- Lower half of a robot mower's wheel gearbox, outdoors; 60,000 a year.
- Datum: x from the wheel axis, z from the motor's face toward the wheel.
- Motor, x 87, below z 0: 35.8 mm can, 13 mm pilot, M3 threads at y ±12.5, 2.5 mm locating hole at x 99.5.
- Gear pins: 3 mm at x 70.5 and 51.6, from z 1; 4 mm at x 30, from z 9.7. Thrust faces: z 4.9, 8, 14.2.
- Wheels on them, radius/underside: 13.9/2.7, 15.2/8.5, 16.8/13.3; at x 0, 23.4/18.8.
- Bearing 13 × 5 at x 0, z 10.5; 107 N radial.
- Cover: joint z 23.5 to x 50, 13 from x 71; 3 mm dowels (24.5, −20), (98, 9.5); 2.9 mm screws (−23.7, ±19.9), (16, ±22), (102, 0).
- Chassis grooves: 3.1 mm wide about z 0, 58 mm across, x 46–63. Cross-bar: far face x 114.8, underside z 4.
- Hold 80 N; release under 30 N by finger.

Gear centres and a bearing seat must stay true in the wet, so I choose PBT-GF30, which hardly swells. It is injection moulded without slides: the underside steps from z 10.5 down to 0 along a face leaning 2.5°, on which the mould can shut. The wheel at x 51.6 reaches back to x 36.4, past that step at 42.5, so it gets a round well.

The floor is 2 mm and the side wall 2.3 mm. Pins sit in blind holes with six flats, 0.04 mm under pin size, so the flats grip and the corners give room. The bearing seat is full round, 12.98 mm.

A 3 mm flange fills the grooves, with lugs and gussets as stops. The catch is a shelf 20 × 1.2 mm with a 3 mm wedge, which overlaps the bar by 0.5 mm. With 8.6 mm free length, 25 N on the hanging arm's bead lowers it about 0.5 mm. A straight pull has a quarter of that lever, so it holds about 100 N.

CAD program (CadQuery, mm):

```python
"""Housing."""

import cadquery as cq
from math import acos, atan2, cos, degrees, hypot, radians, sin, tan

FACE_Z = 57.5  # how far under() reaches below z 0, well past the part's lowest point
WALL = 2
SIDE_WALL = 2.3
RIB = 1.2
DRAFT, PIN_DRAFT = 0.75, 0.55
SHUT_OFF = 2.5  # lean of the faces along which the mould's halves close on each other
LEAD_IN, INSIDE_R = 0.4, 0.6
STAGES = [(0.5, 54, 2.7), (0.7, 42, 8.5), (0.9, 36, 13.3), (1.25, 36, 18.8)]  # module; of the stage's wheel: teeth, underside
PINION_TEETH = 12
CENTRES = [module * (teeth + PINION_TEETH) / 2 for module, teeth, z in STAGES]
THIRD_X = CENTRES[3]
SECOND_X = THIRD_X + CENTRES[2]
FIRST_X = SECOND_X + CENTRES[1]
MOTOR_X = FIRST_X + CENTRES[0]
AXLES = [(FIRST_X, 3, 1, 4.9), (SECOND_X, 3, 1, 8), (THIRD_X, 4, 9.7, 14.2)]  # x, diameter, foot of the pin; top of its boss
PIN_PRESS = 0.04
PIN_BOSS_WALL = 2
OUTPUT_R, END_R, FLANK_ANGLE, CREASE_R = 27, 19.3, 6.5, 3
EAR_R, EAR_REACH, EAR_ANGLE = 3, 31, 140
EAR_CORE_AT, EAR_CORE_D = 27.3, 2
WAIST_SCREW, END_SCREW_X = (16, 22), MOTOR_X + 15
EAR_SCREW = (EAR_REACH * cos(radians(EAR_ANGLE)), EAR_REACH * sin(radians(EAR_ANGLE)))
TOP_SCREWS = [(x, side * y) for x, y in (EAR_SCREW, WAIST_SCREW) for side in (-1, 1)]
SEAM_HIGH, SEAM_LOW, SEAM_START, SEAM_END = 23.5, 13, 50, 71
DECK_HIGH, DECK_LOW = 29, 20.5
RAMP_BLEND = 10
DOWEL_D = 3
DOWEL_PLAY = 0.06
DOWEL_LAND = 3.5
DOWEL_BOSS_D, DOWEL_GAP = 6, 0.5
STEP_X, STEP_Z, STEP_EDGE = 42.5, 10.5, 2  # the step from the deep to the shallow part, and that part's underside
WELL_R, WELL_EDGE = 20, 1
LIP_T = 1.2
LIP_H = 2.3
FLANGE_TOP, FLANGE_T, FLANGE_R = 1.5, 3, 22
FLANGE_HALF, FLANGE_KNEE_X = 29, 62.5
GUSSET_T = 3
LUG_T, LUG_LENGTH, LUG_H = 2.3, 8, 3.6
PAD_Z, PIP_D, PIP_H = 8.5, 1, 1.3  # pads under the small bearing and the third pin
CLIP_X, CLIP_WIDTH, CLIP_CORNER = 118.8, 20, 0.6
SHELF_X, SHELF_T, SHELF_BLEND = 106.2, 1.2, 1.2  # the spring's root, under the end wall
ARM_T, ARM_Z, ARM_CORNER = 1.8, -15, 2
BEAD_R, BEAD_OUT, BEAD_WIDTH = 1.3, 2, 12
WEDGE_X, WEDGE_H, WEDGE_LEAD, WEDGE_WIDTH = 114.8, 3, (2, 0.8), 8  # the lead is its gentle top: length and fall
MOTOR_RECESS_R, MOTOR_PILOT_PLAY = 18.2, 0.06
# x, y, levels of the cover's ceiling and of the housing's floor; the slot's spare length
DOWELS = [(24.5, -20, DECK_HIGH - WALL, STEP_Z + WALL, 0), (98, 9.5, DECK_LOW - WALL, WALL, 0.6)]
SCREW_LENGTH = 16
TIP_ROOM = 1
PILOT_D, RELIEF_D, CLEARANCE_D, SCREW_BOSS_R = 2.5, 3.1, 3.4, 3
END_SCREW_Z = 18
BEARING_D, BEARING_WIDTH, BEARING_Z, BEARING_PRESS = 13, 5, 10.5, 0.02  # 686-2RS; press: of the full round seat, on the diameter
BEARING_LAND, BEARING_RELIEF = 1.3, 0.5
MOTOR_PILOT_D = 13
MOTOR_HOLES = 25
KEY_HOLE_X = 12.5
KEY_PEG_D = 2.3
KEY_PEG_H = 1.5


def slope(height, angle=DRAFT):
    return height * tan(radians(angle))


def level(z):
    return cq.Workplane("XY", origin=(0, 0, z))


def peg(x, y, z, r, height, angle=DRAFT):
    """A drafted round of radius r at level z, which narrows over its height (downward if that is negative)."""
    way = 1 if height > 0 else -1
    cone = cq.Solid.makeCone(r, r - slope(abs(height), angle), abs(height), cq.Vector(x, y, z), cq.Vector(0, 0, way))
    return cq.Workplane(obj=cone)


def funnel(x, y, z, r, way):
    """The lead-in at the mouth of a hole of radius r that runs up (1) or down (-1) from level z."""
    return peg(x, y, z, r + LEAD_IN, way * 2 * LEAD_IN, 45)


def pin_hole(x, d, foot, seat):
    """A round blind hole with six flats, which centre and grip a gear's pin."""
    plane = cq.Workplane("XY", origin=(x, 0, foot))
    flats = plane.polygon(6, (d - PIN_PRESS) / cos(radians(30))).extrude(seat - foot)
    return flats.intersect(cq.Workplane("XY", origin=(x, 0, foot)).circle((d + PIN_PRESS) / 2).extrude(seat - foot))


def dowel_outline(dowel, z, d):
    """A round of diameter d at a dowel, drawn out toward the other dowel where it has a slot."""
    x, y, _, _, slot = dowel
    plane = cq.Workplane("XY", origin=(x, y, z))
    if slot:
        return plane.slot2D(slot + d, d, degrees(atan2(y - DOWELS[0][1], x - DOWELS[0][0])))
    return plane.circle(d / 2)


def boss(x, z, r, height):
    """A drafted boss on the case's middle line, with a radius at its root."""
    return (
        cq.Workplane("XZ", origin=(x, 0, z))
        .polyline([(0, -1), (r + 1, -1), (r + 1, 0), (r, 0), (r - slope(height), height), (0, height)])
        .close()
        .revolve(360, (0, 0, 0), (0, 1, 0))
        .edges(cq.selectors.RadiusNthSelector(1))
        .fillet(INSIDE_R)
    )


def case_plan(z, grow):
    """The case's outline at level z, grow larger than the housing at the seam: two rounds and two straight flanks."""
    r, end_r, crease_r, a = OUTPUT_R + grow, END_R + grow, CREASE_R - grow, radians(FLANK_ANGLE)
    # The creases between flanks and end round are hollow, about centres outside the case
    b = a - acos((OUTPUT_R + CREASE_R - MOTOR_X * sin(a)) / (END_R + CREASE_R))
    crease_x, crease_y = MOTOR_X + (END_R + CREASE_R) * sin(b), (END_R + CREASE_R) * cos(b)
    (x1, y1), (x2, y2), (x3, y3) = [
        (crease_x - crease_r * sin(angle), crease_y - crease_r * cos(angle)) for angle in (a, (a + b) / 2, b)
    ]
    start = (r * sin(a), r * cos(a))
    return (
        level(z)
        .moveTo(*start)
        .threePointArc((-r, 0), (start[0], -start[1]))
        .lineTo(x1, -y1)
        .threePointArc((x2, -y2), (x3, -y3))
        .threePointArc((MOTOR_X + end_r, 0), (x3, y3))
        .threePointArc((x2, y2), (x1, y1))
        .close()
    )


def case_body(z0, z1, grow):
    """The drafted prism of case_plan, which narrows from level z0 to level z1."""
    return case_plan(z0, grow + slope(abs(SEAM_HIGH - z0) if (z1 > z0) == (SEAM_HIGH > z0) else -abs(SEAM_HIGH - z0))).extrude(z1 - z0, taper=DRAFT)


def under(lift=0):
    """All that lies below the ramped seam of the case, raised by lift."""
    left, right, bottom = -3 * OUTPUT_R, 2 * MOTOR_X, -FACE_Z
    return (
        cq.Workplane("XZ")
        .polyline([(left, bottom), (right, bottom), (right, SEAM_LOW + lift), (SEAM_END, SEAM_LOW + lift),
                   (SEAM_START, SEAM_HIGH + lift), (left, SEAM_HIGH + lift)])
        .close()
        .extrude(3 * OUTPUT_R, both=True)
        .edges("|Y")
        .filter(lambda e: SEAM_START - 1 < e.Center().x < SEAM_END + 1)
        .fillet(RAMP_BLEND)
    )


def beyond(x, z, lean=0):
    """All that lies toward the motor from a plane through x at level z, which leans toward the motor on its way down."""
    return (
        cq.Workplane("XZ")
        .polyline([(x + slope(z + FACE_Z, lean), -FACE_Z), (2 * MOTOR_X, -FACE_Z),
                   (2 * MOTOR_X, FACE_Z), (x + slope(z - FACE_Z, lean), FACE_Z)])
        .close()
        .extrude(3 * OUTPUT_R, both=True)
    )


def step_x(z):
    """The housing's step leans, so that the mould can shut along it."""
    return STEP_X + slope(STEP_Z + WALL - z, SHUT_OFF)


def arm_x(z):
    """The outer face of the clip's arm."""
    return CLIP_X + slope(FLANGE_TOP - z, SHUT_OFF)


def ribs(z, height, x, start, end, count):
    """Drafted ribs that stand on level z and run outward from the axis at x, spread over the half turn away from the motor."""
    return (
        cq.Workplane("XY", origin=(x, 0, z))
        .polarArray((start + end) / 2, 90, 180, count)
        .rect(end - start, RIB)
        .extrude(height, taper=DRAFT)
    )


def shallow_shell():
    """The housing's outer body under the output and third gear, with its ears and rounded lower edge."""
    ear_r = EAR_R + slope(SEAM_HIGH - STEP_Z)
    ear_posts = (
        level(STEP_Z)
        .polarArray(OUTPUT_R, EAR_ANGLE, 360 - 2 * EAR_ANGLE, 2)
        .slot2D(2 * (EAR_REACH - OUTPUT_R) + 2 * ear_r, 2 * ear_r)
        .extrude(SEAM_HIGH - STEP_Z, taper=DRAFT)
        .faces("<Z").edges()
        .fillet(STEP_EDGE)
    )
    return (
        case_body(STEP_Z, SEAM_HIGH, 0)
        .cut(beyond(STEP_X + GUSSET_T / 2, 0))
        .faces("<Z").edges()
        .filter(lambda e: e.Center().x < STEP_X)
        .fillet(STEP_EDGE)
        .union(ear_posts)
    )


def housing_room():
    """The room inside the housing: shallow under the output end, deep from the second gear's well to the motor."""
    top = SEAM_HIGH + 2 * LIP_H
    deep = case_body(top, WALL, -SIDE_WALL).faces("<Z").edges().fillet(INSIDE_R)
    well = peg(SECOND_X, 0, STEP_Z + 2 * WALL, WELL_R - SIDE_WALL, -STEP_Z - WALL).faces("<Z").edges().fillet(INSIDE_R)
    shallow = case_body(top, STEP_Z + WALL, -SIDE_WALL).faces("<Z").edges().fillet(INSIDE_R)
    return deep.intersect(beyond(STEP_X + SIDE_WALL, STEP_Z + WALL, SHUT_OFF)).union(well).union(shallow)


flange_z, floor_z = FLANGE_TOP - FLANGE_T, STEP_Z + WALL

# Deep part, on its flange. The flange slides edgewise along +X into a groove of the chassis, 3.1 wide, which laps both its faces by 2 along both flanks,
# until the gussets, and 0.3 behind them the lugs, meet the groove's ends. That groove carries the wheel's load and its tilting moment
knee_x = FLANGE_KNEE_X - MOTOR_X
touch_angle = atan2(FLANGE_HALF, knee_x) - acos(FLANGE_R / hypot(knee_x, FLANGE_HALF))
touch_x, touch_y = MOTOR_X + FLANGE_R * cos(touch_angle), FLANGE_R * sin(touch_angle)
flange = (
    level(FLANGE_TOP)
    .moveTo(FLANGE_KNEE_X, FLANGE_HALF)
    .lineTo(STEP_X, FLANGE_HALF)
    .lineTo(STEP_X, -FLANGE_HALF)
    .lineTo(FLANGE_KNEE_X, -FLANGE_HALF)
    .lineTo(touch_x, -touch_y)
    .threePointArc((MOTOR_X + FLANGE_R, 0), (touch_x, touch_y))
    .close()
    .extrude(-FLANGE_T, taper=DRAFT)
)
# Gussets from the flange's inner corners to the wall
wall_y = (OUTPUT_R - (STEP_X + GUSSET_T) * sin(radians(FLANK_ANGLE))) / cos(radians(FLANK_ANGLE))
gussets = (
    cq.Workplane("XY", origin=(STEP_X - 1, 0, FLANGE_TOP))
    .rect(1 + GUSSET_T + slope(floor_z - FLANGE_TOP, SHUT_OFF) / 2, 2 * (FLANGE_HALF - 0.5), centered=(False, True))
    .workplane(offset=floor_z - FLANGE_TOP)
    .rect(1 + GUSSET_T, 2 * wall_y, centered=(False, True))
    .loft()
)
housing = case_body(0, SEAM_HIGH, 0).union(flange).union(gussets).intersect(beyond(STEP_X, floor_z, SHUT_OFF))
# Stop lugs under those corners
lug_x, lug_y = step_x(flange_z) + LUG_T / 2, FLANGE_HALF - 0.5 - LUG_LENGTH / 2
for side in (-1, 1):
    housing = housing.union(
        level(flange_z)
        .center(lug_x, side * lug_y)
        .rect(LUG_T, LUG_LENGTH)
        .extrude(-LUG_H, taper=SHUT_OFF)
        .faces("<Z").edges("|Y")
        .fillet(0.6)
    )
# Recess under the floor, in which the motor's face seats
recess = case_plan(flange_z, MOTOR_RECESS_R - END_R).extrude(-flange_z, taper=DRAFT)
housing = housing.cut(recess.intersect(beyond(step_x(flange_z) + LUG_T + 0.5, flange_z, -DRAFT)))

# Shallow part, the second gear's well, and the pads under the small bearing and the third pin
well = peg(SECOND_X, 0, STEP_Z + WALL / 2, WELL_R, -STEP_Z - WALL / 2).faces("<Z").edges().fillet(WELL_EDGE)
housing = (
    housing.union(shallow_shell())
    .union(well.cut(beyond(STEP_X + GUSSET_T / 2, 0)))
    .union(peg(0, 0, STEP_Z, BEARING_D / 2 + SIDE_WALL, PAD_Z - STEP_Z, 10))
    .union(peg(THIRD_X, 0, STEP_Z, AXLES[2][1] / 2 + WALL, PAD_Z - STEP_Z, 10))
    .union(peg(THIRD_X - PIP_D, 0, PAD_Z, PIP_D / 2, -PIP_H, 3))
)

# Seam and lip; then the room
lip = case_body(SEAM_LOW - 1, SEAM_HIGH + 2 * LIP_H, LIP_T - SIDE_WALL).intersect(under(LIP_H))
housing = housing.intersect(under()).union(lip).cut(housing_room())

# Screw bosses; the lip makes way for the cover's
for x, y in TOP_SCREWS[2:]:
    housing = housing.cut(peg(x, y, SEAM_HIGH + 2 * LIP_H, SCREW_BOSS_R + 0.4, -2 * LIP_H))
    housing = housing.union(peg(x, y, floor_z, SCREW_BOSS_R + 0.1, SEAM_HIGH - floor_z))
housing = housing.union(peg(END_SCREW_X, 0, WALL, SCREW_BOSS_R + 0.1, END_SCREW_Z - 2 * WALL))
# The end boss is relieved at its mouth, so that all five screws engage alike
grip = DECK_HIGH - SEAM_HIGH
housing = housing.cut(peg(END_SCREW_X, 0, END_SCREW_Z - WALL, RELIEF_D / 2, WALL - grip, PIN_DRAFT))
for x, y, z in [*[(*p, SEAM_HIGH) for p in TOP_SCREWS], (END_SCREW_X, 0, END_SCREW_Z - grip)]:
    housing = housing.cut(peg(x, y, z, PILOT_D / 2, grip - SCREW_LENGTH - TIP_ROOM, PIN_DRAFT))
for x, y in TOP_SCREWS:
    housing = housing.cut(funnel(x, y, SEAM_HIGH, PILOT_D / 2, -1))
for side in (-1, 1):
    core = peg(EAR_CORE_AT, 0, SEAM_HIGH, EAR_CORE_D / 2, floor_z - SEAM_HIGH, PIN_DRAFT)
    housing = housing.cut(core.rotate((0, 0, 0), (0, 0, 1), side * EAR_ANGLE))

# Bosses of the gear pins
housing = housing.union(ribs(WALL, STAGES[1][2] - WALL - 1.5, SECOND_X, 2.5, 12, 3))
for (x, d, foot, seat), base in zip(AXLES, (WALL, WALL, floor_z)):
    r, height = d / 2 + PIN_BOSS_WALL, seat - base
    housing = housing.union(boss(x, base, r, height) if base == WALL else peg(x, 0, base, r - 0.2, height))
    housing = housing.cut(pin_hole(x, d, foot, seat)).cut(funnel(x, 0, seat, d / 2, -1))

# Bosses for the cover's dowels, cored down to the floor
for dowel in DOWELS:
    _, _, root, floor, _ = dowel
    top, hole_d = root - DOWEL_GAP, DOWEL_D + DOWEL_PLAY
    post = dowel_outline(dowel, floor, DOWEL_BOSS_D + 2 * slope(top - floor, PIN_DRAFT)).extrude(top - floor, taper=PIN_DRAFT)
    housing = (
        housing.union(post)
        .cut(dowel_outline(dowel, top, hole_d + 2 * LEAD_IN).extrude(-2 * LEAD_IN, taper=45))
        .cut(dowel_outline(dowel, top, hole_d).extrude(-DOWEL_LAND))
        .cut(dowel_outline(dowel, top - DOWEL_LAND, hole_d).extrude(floor + DOWEL_LAND - top, taper=2 * DRAFT))
    )

# Seat of the 686 bearing
seat_r, seat_top = (BEARING_D - BEARING_PRESS) / 2, BEARING_Z + BEARING_WIDTH
bearing_seat = (
    cq.Workplane("XZ")
    .polyline([(0, BEARING_Z - BEARING_RELIEF), (seat_r - BEARING_LAND, BEARING_Z - BEARING_RELIEF), (seat_r - BEARING_LAND, BEARING_Z),
               (seat_r, BEARING_Z), (seat_r, seat_top - LEAD_IN), (seat_r + LEAD_IN, seat_top), (0, seat_top)])
    .close()
    .revolve(360, (0, 0, 0), (0, 1, 0))
)
housing = (
    housing.union(boss(0, floor_z, seat_r + SIDE_WALL, seat_top - floor_z))
    .union(ribs(floor_z, 2.5, 0, seat_r + 1, OUTPUT_R - SIDE_WALL + 0.5, 5))
    .cut(bearing_seat)
)

# Motor face of the 545 class: pilot, two M3 clearance holes, and a peg that clocks the motor
motor_holes = [(MOTOR_X, -MOTOR_HOLES / 2), (MOTOR_X, MOTOR_HOLES / 2)]
key_peg = peg(MOTOR_X + KEY_HOLE_X, 0, 0, KEY_PEG_D / 2, -KEY_PEG_H, 3).faces("<Z").edges().fillet(LEAD_IN)
housing = (
    housing.cut(level(0).center(MOTOR_X, 0).circle((MOTOR_PILOT_D + MOTOR_PILOT_PLAY) / 2).extrude(WALL))
    .cut(level(0).pushPoints(motor_holes).circle(CLEARANCE_D / 2).extrude(WALL))
    .cut(funnel(MOTOR_X, 0, 0, MOTOR_PILOT_D / 2, 1))
    .union(key_peg)
)

# Clip: a spring shelf, whose wedge rides under a bar of the chassis and snaps up behind it, so that the flange can't slide back.
# The bar overlaps the wedge's square back by 0.5, which holds 100 N; 25 N of a finger on the arm's bead, toward the motor, frees it
shelf_z, bead_z = FLANGE_TOP - SHELF_T, ARM_Z + BEAD_R
relief = (
    cq.Workplane("XZ")
    .polyline([(SHELF_X, shelf_z), (CLIP_X, shelf_z), (CLIP_X, ARM_Z), (SHELF_X - slope(shelf_z - ARM_Z), ARM_Z)])
    .close()
    .extrude(FLANGE_HALF, both=True)
    .faces(">Z").edges("<X")
    .fillet(SHELF_BLEND)
)
front = (
    cq.Workplane("YZ", origin=(MOTOR_X, 0, 0))
    .polyline([(-CLIP_WIDTH / 2, FLANGE_TOP), (CLIP_WIDTH / 2, FLANGE_TOP),
               (CLIP_WIDTH / 2 - slope(FLANGE_TOP - ARM_Z), ARM_Z), (slope(FLANGE_TOP - ARM_Z) - CLIP_WIDTH / 2, ARM_Z)])
    .close()
    .extrude(MOTOR_X)
    .faces("<Z").edges("|X")
    .fillet(ARM_CORNER)
)
bead_length = ARM_T - 0.1 + BEAD_OUT
bead = (
    cq.Workplane("XZ")
    .center(arm_x(bead_z) - ARM_T + 0.1 + bead_length / 2, bead_z)
    .slot2D(bead_length, 2 * BEAD_R)
    .extrude(BEAD_WIDTH / 2, both=True)
)
wedge = (
    cq.Workplane("XZ")
    .polyline([(WEDGE_X, FLANGE_TOP), (CLIP_X - CLIP_CORNER, FLANGE_TOP), (WEDGE_X + WEDGE_LEAD[0], FLANGE_TOP + WEDGE_H - WEDGE_LEAD[1]),
               (WEDGE_X + slope(WEDGE_H), FLANGE_TOP + WEDGE_H)])
    .close()
    .extrude(WEDGE_WIDTH / 2, both=True)
)
clip = (
    cq.Workplane("XZ")
    .polyline([(MOTOR_X + END_R - 0.5, FLANGE_TOP), (CLIP_X, FLANGE_TOP), (arm_x(ARM_Z), ARM_Z), (arm_x(ARM_Z) - ARM_T, ARM_Z),
               (arm_x(shelf_z) - ARM_T, shelf_z), (MOTOR_X + END_R - 0.5, shelf_z)])
    .close()
    .extrude(CLIP_WIDTH / 2, both=True)
    .edges("|Y")
    .filter(lambda e: e.Center().z > 0 and e.Center().x > MOTOR_X + END_R)
    .fillet(CLIP_CORNER)
    .intersect(front)
    .union(bead)
    .union(wedge)
)

result = housing.cut(relief).union(clip)
```
